Needed: a holder for the camera that reads floor labels through the base plate of an AGV.

Datum is the centre of the base's camera opening, on the base's top face, which is 33 mm above the floor. The camera is 30 mm square and 37 mm long, with two M3 threads 20 mm apart in its back, and a ring light 50 mm across near its lens. It looks straight down, and its lens belongs 100 mm above the floor. The base has two M5 threads at x = ±8, y = 50 mm; its opening reaches to y = 30.

A 36 mm bar crosses along y, its axis at x = −35.8 and 97 mm up. The lift comes down to 142 mm. The machine shakes as it crosses floor joints, so the picture must stay steady. We build 300 a year.

The camera's back must sit 100 + 37 − 33 = 104 mm above the base, beside an opening it can't stand on. A strip folded to a Z does that: foot on the base, upright web, and a top flange from which the camera hangs. It is laser-cut from 3 mm S235 and zinc plated; at 300 a year two bends beat any tool.

The strip is 30 mm wide, like the camera. Its edge at x = −15 stays 2.8 mm from the crossing bar, so it can't be much wider. The web's inner face is at y = 31, which clears the 25 mm radius of the ring light by 6 mm and stands just outside the opening.

The foot has two 5.5 mm holes at y = 50, and the top flange two 3.4 mm holes. The whole is 107 mm high, well below the lowered lift.

The model, in FreeCAD:

```python
"""Floor camera bracket."""

import FreeCAD as App
import Part
from FreeCAD import Vector


def grid_of(dx, dy, x=0, y=0):
    return [(x + i * dx / 2, y + j * dy / 2) for i in ((-1, 1) if dx else (0,)) for j in ((-1, 1) if dy else (0,))]


CLEAR = {3: 3.4, 4: 4.5, 5: 5.5, 6: 6.6, 8: 9}
BASE_Z, BASE_T = 25, 8
FLOOR = BASE_Z + BASE_T
BRACKET_T, BRACKET_FOOT = 3, 28
CAMERA, CAMERA_L, CAMERA_REACH, CAMERA_SCREWS, CAMERA_FEET = 30, 37, 31, grid_of(20, 0), grid_of(16, 0, 0, 50)
READING = 100
FLOOR_CAMERA_RISE = READING + CAMERA_L - FLOOR


def drill(shape, points, z, d, depth):
    """Drill down from height z at each point."""
    holes = [Part.makeCylinder(d / 2, depth, Vector(x, y, z - depth)) for x, y in points]
    return shape.cut(holes)


def round_bends(shape, corners, radius):
    """Round the edges along X that pass through the given (y, z) corners."""
    centres = [Vector(0, y, z) for y, z in corners]
    edges = [e for e in shape.Edges if any(e.CenterOfMass.distanceToPoint(c) < 0.001 for c in centres)]
    return shape.makeFillet(radius, edges)


rise = FLOOR_CAMERA_RISE

t, reach = BRACKET_T, CAMERA_REACH
foot_end = CAMERA_REACH + BRACKET_FOOT - 2
top_end = -CAMERA / 2 + 2

section = [
    (foot_end, 0),
    (reach, 0),
    (reach, rise),
    (top_end, rise),
    (top_end, rise + t),
    (reach + t, rise + t),
    (reach + t, t),
    (foot_end, t),
]
points = [Vector(-CAMERA / 2, y, z) for y, z in section]
p = Part.Face(Part.makePolygon(points + points[:1])).extrude(Vector(CAMERA, 0, 0))

# a strip bent with an inner radius of one thickness
p = round_bends(p, [(reach, 0), (reach + t, rise + t)], 2 * t)
p = round_bends(p, [(reach + t, t), (reach, rise)], t)

p = drill(p, CAMERA_FEET, t, CLEAR[5], t)
p = drill(p, CAMERA_SCREWS, rise + t, CLEAR[3], t)

result = p
Part.show(result)
```
